The cables from our control cabinet plug in at the foot of a motion platform. If someone trips over one, the tug must go into the machine's 20 mm steel base and not into the thin leads behind the sockets.

We need a holder for six sockets, serving two legs. Each leg's three leads arrive side by side, their middle 33.6 mm from the holder's centre line. A socket has an M12 thread, a 16 mm flange behind the panel and a nut in front, 14 mm across flats and 2 mm thick; its thread is 14 mm long. The cabinet's plugs are up to 20 mm across and point outward, level with the floor. Reckon with a tug of 200 N on any plug.

A leg swings overhead, so stay within 40 mm of the base, 160 mm of width and 40 mm of depth behind the sockets. There are three holders a machine, 120 a year.

A folded angle does this with one bend: the upright holds the sockets and the foot is screwed to the base. It is laser-cut from 2 mm S235, which leaves plenty of socket thread for nut and plug, and is coated black.

The sockets stand 22 mm apart, so 20 mm plugs fit side by side. Three of them centred 33.6 mm to each side make a row that fits a bracket 136 mm wide. Their 12.2 mm holes lie 15 mm above the base, so a plug clears the base by 5 mm. The upright ends at 26 mm, well below the swinging leg.

A 200 N tug at that height bends the foot most, just behind the fold. Even if only a 22 mm strip resists, 200 × 14 / (22 × 2² / 6) gives 190 MPa, under the steel's 235.

The foot is 24 mm deep and has three 5.5 mm holes, one in the middle and one 44 mm to each side. The outer corners are rounded to 4 mm.

The part in CadQuery (millimetres):

```python
"""Connector bracket. x = 0 is the back of the upright, on which the connectors' flanges bear; the foot points to -x."""

import math
import cadquery as cq

FOOT_CIRCLE = 710
FOOT_SPREAD = 16
CLEAR = {4: 4.5, 5: 5.5, 6: 6.6, 8: 9}
HOUSING_W = 112
POWER_LEAD = 6.5
ENCODER_LEAD = 5.5
SENSOR_LEAD = 6
CLIP_R = 8.3
CLIP_M = 5
LEAD_Y = HOUSING_W / 2 + CLIP_R
BRACKET_W = 136
BRACKET_H = 26
BRACKET_FOOT = 24
BRACKET_T = 2
BRACKET_BEND = 2
BRACKET_R = 4
BRACKET_SCREW_X, BRACKET_SCREW_YS = -16, (-44, 0, 44)
CONNECTOR_HOLE = 12.2
CONNECTOR_Z = 15
CONNECTOR_PITCH = 22
LEADS = [(POWER_LEAD, -2.2, -2.3, -CONNECTOR_PITCH), (ENCODER_LEAD, 3.6, -1, CONNECTOR_PITCH), (SENSOR_LEAD, 0, 3.5, 0)]


def polar(radius, angle, z=0):
    return radius * math.cos(math.radians(angle)), radius * math.sin(math.radians(angle)), z


PAIR_OUT, PAIR_HALF, _ = polar(FOOT_CIRCLE / 2, FOOT_SPREAD)
BRACKET_HOLES, CONNECTOR_YS = [(BRACKET_SCREW_X, y) for y in BRACKET_SCREW_YS], [s * (PAIR_HALF - LEAD_Y - lead[-1]) for s in (1, -1) for lead in LEADS]

bracket = (
    cq.Workplane("XZ")
    .moveTo(-BRACKET_FOOT, 0)
    .lineTo(-BRACKET_BEND, 0)
    .tangentArcPoint((BRACKET_T, BRACKET_BEND + BRACKET_T), relative=False)
    .lineTo(BRACKET_T, BRACKET_H)
    .lineTo(0, BRACKET_H)
    .lineTo(0, BRACKET_T + BRACKET_BEND)
    .tangentArcPoint((-BRACKET_BEND, BRACKET_T), relative=False)
    .lineTo(-BRACKET_FOOT, BRACKET_T)
    .close()
    .extrude(BRACKET_W / 2, both=True)
    .edges("(|Z and <X) or (|X and >Z)")
    .fillet(BRACKET_R)
)
screw_holes = cq.Workplane("XY").pushPoints(BRACKET_HOLES).circle(CLEAR[CLIP_M] / 2).extrude(BRACKET_T)
connector_holes = (
    cq.Workplane("YZ")
    .pushPoints([(y, CONNECTOR_Z) for y in CONNECTOR_YS])
    .circle(CONNECTOR_HOLE / 2)
    .extrude(3 * BRACKET_T / 2, both=True)
)

result = bracket.cut(screw_holes).cut(connector_holes)
```
